Inside a work light, a plated plastic reflector must be held against the lens without rattling and without touching the LED board behind it. One springy piece at each end of the board does this. From the board's front face, the reflector's flat back stands 5.6 mm forward. From the board's centre, the free strip at each end runs from X 33.5, where the reflector's cups end, to the board's edge at X 42.5. A locating peg stands at Y 20, so stay within Y ±18. The board gets hot in use, and the push has to last for years. Two per lamp, 40,000 a year.

A steel spring would sit on live circuitry, so I use silicone sponge, which also keeps its push when warm. The block is 8 mm thick and is squeezed to 5.6 mm, or 30 per cent. That takes up the tolerances of board, reflector and lens without pressing hard on any of them.

In plan it is 8 by 30 mm. The 8 mm fits between the cups and the board's end with 1 mm to spare at the cups. The 30 mm spreads the push over most of the reflector's height and stays clear of the peg. Corners are rounded to 1 mm. It is cut from self-adhesive sheet on a steel-rule die and stuck to the board before the reflector goes on.

The part in FreeCAD (millimetres):

```python
"""Reflector pad."""

import FreeCAD as App
import Part
from FreeCAD import Vector

PAD_W = 8
PAD_H = 30
PAD_T = 8

r = 1

pad = Part.makeBox(PAD_W, PAD_H, PAD_T, Vector(-PAD_W / 2, -PAD_H / 2, 0))
vertical_edges = [
    e for e in pad.Edges
    if abs(e.Vertexes[0].Z - e.Vertexes[-1].Z) > PAD_T / 2
]
result = pad.makeFillet(r, vertical_edges)

Part.show(result)
```
